Inside a robot's column, one bracket joins the lift's rail carriage, its lead-screw nut and the arm's shoulder servo. Datum: the lead screw's axis at the arm's mid-height; x right, y back, z up.

- Carriage: face at y 24, M3 threads at x -17.5 and 7.5, z ±12.5.
- Servo: tail face at x 23.25, M3 threads at y ±10, z ±12.
- Nut: 10.2 mm body, 22 mm flange with four M3 clearance holes on an 8 mm radius; it sits above the servo's screws.
- Home sensor's target: an M3 screw facing back at x 19.7, z -19.
- Cable clip: M4, on the servo's side, at y 10.5, z -29.

The column's wall stands at y -20. On the left the bracket travels past the pipette rack's stay, whose face is at x -22.5. The 8 mm screw runs right through.

Pressing on a tip puts 25 N upward at the hand, up to 513 mm from the servo's tail face: 12.8 N m. The lift can push with 135 N. We make 150 robots a year.

Three faces at right angles have to be tied together, so the bracket is the corner of a box: a rear wall on the carriage, a right wall on the servo and a top shelf for the nut. Each wall braces the other two, and the arm's moment passes into the carriage without bending a single free plate. With the arm straight out to the right, the two loaded servo screws share 12.8 / 0.024 = 533 N.

All three walls are 7 mm thick. That gives the nut's M3 screws more than two diameters of thread in the shelf.

It is milled from a 6061 block in two set-ups, and its holes are drilled in a jig. The left, front and bottom are open, so the cutter reaches the whole pocket, and the corner between shelf and right wall has a 6.5 mm radius to suit a 12 mm cutter. The front edge stops 4 mm short of the column's wall. The shelf's 10.6 mm hole leaves 0.2 mm round the nut, which lets it line up with the screw.

The model, in build123d:

```python
"""Shoulder bracket, in the robot's coordinates: the brief's datum lies at (0, -2, 175)."""

from itertools import product as grid
from build123d import *

CUT = Mode.SUBTRACT
X, Y, Z = Vector(1, 0, 0), Vector(0, 1, 0), Vector(0, 0, 1)
BOTH = (1, -1)
PITCH = {2.5: 0.45, 3: 0.5, 4: 0.7, 5: 0.8, 6: 1, 8: 1.25}
CLEAR = {2.5: 2.9, 3: 3.4, 4: 4.5, 5: 5.5, 6: 6.6, 8: 9}
SPINE_W = 45
SPINE_FRONT = 38
SPINE_BACK = 53
SPINE_Y = (SPINE_FRONT + SPINE_BACK) / 2
ARM_Z = 175
RAIL_X = -5
RAIL_H = 16
CARRIAGE_Y = SPINE_FRONT - RAIL_H
FLAG_AT = Vector(19.7, CARRIAGE_Y, ARM_Z - 19)
SCREW_AT = Vector(0, -2)
BRACKET_T, BRACKET_Z, BRACKET_LEFT, BRACKET_FRONT, BRACKET_ROUND = 7, (-35, 31), -21, -18, 6.5
CARRIAGE_SCREWS = [Vector(RAIL_X + a * 12.5, CARRIAGE_Y - BRACKET_T, ARM_Z + b * 12.5) for a, b in grid(BOTH, BOTH)]
NUT_SCREWS = [SCREW_AT + (8 * X).rotate(Axis.Z, 45 + 90 * k) + (ARM_Z + BRACKET_Z[1]) * Z for k in range(4)]
BIG_TAIL = 44.75
BIG_TAIL_HOLES = [Vector(-BIG_TAIL, a * 10, b * 12) for a, b in grid(BOTH, BOTH)]
SHOULDER = Pos(68, -2, ARM_Z)
BRACKET_RIGHT = SHOULDER.position.X - BIG_TAIL
CLIP_SCREWS = [Vector(SPINE_W / 2, SPINE_Y + 2, 280), Vector(BRACKET_RIGHT, 8.5, ARM_Z - 29)]


def at(frame, point):
    return (frame * Pos(point)).position


def facing(point, way):
    return Plane(point, z_dir=way).location


def block(xs, ys, zs, mode=Mode.ADD):
    with Locations(tuple(sum(ends) / 2 for ends in (xs, ys, zs))):
        Box(*(abs(b - a) for a, b in (xs, ys, zs)), mode=mode)


def rods(points, way, d, length, mode=Mode.ADD):
    with Locations(*(facing(Vector(p) + way * length / 2, way) for p in points)):
        Cylinder(d / 2, length, mode=mode)


def holes(points, way, d, depth):
    rods(points, way, d, depth, CUT)


def tapped(points, way, m, depth):
    """Blind threads, with the tap drill's overrun."""
    holes(points, way, m, depth)
    holes(points, way, m - PITCH[m], depth + 3 * PITCH[m])


def outline(corners):
    """A face from (x, y) or (x, y, radius) corners."""
    with BuildSketch() as face:
        with BuildLine():
            FilletPolyline([c[:2] for c in corners], radius=[c[2] if c[2:] else 0 for c in corners], close=True)
        make_face()
    return face.sketch


low, top = (ARM_Z + z for z in BRACKET_Z)
with BuildPart() as bracket:
    block((BRACKET_LEFT, BRACKET_RIGHT), (BRACKET_FRONT, CARRIAGE_Y), (low, top))
    with BuildSketch(Plane.XZ.offset(BRACKET_T - CARRIAGE_Y)):
        add(outline([(BRACKET_LEFT, low), (BRACKET_RIGHT - BRACKET_T, low), (BRACKET_RIGHT - BRACKET_T, top - BRACKET_T, BRACKET_ROUND), (BRACKET_LEFT, top - BRACKET_T)]))
    extrude(amount=CARRIAGE_Y - BRACKET_FRONT, mode=CUT)
    holes(CARRIAGE_SCREWS, Y, CLEAR[3], BRACKET_T)
    holes([at(SHOULDER, p) for p in BIG_TAIL_HOLES], -X, CLEAR[3], BRACKET_T)
    holes(CLIP_SCREWS[1:], -X, 4, BRACKET_T)
    tapped([FLAG_AT], -Y, 3, 6)
    holes([SCREW_AT + top * Z], -Z, 10.6, BRACKET_T)
    holes(NUT_SCREWS, -Z, 3, BRACKET_T)

result = bracket.part
```
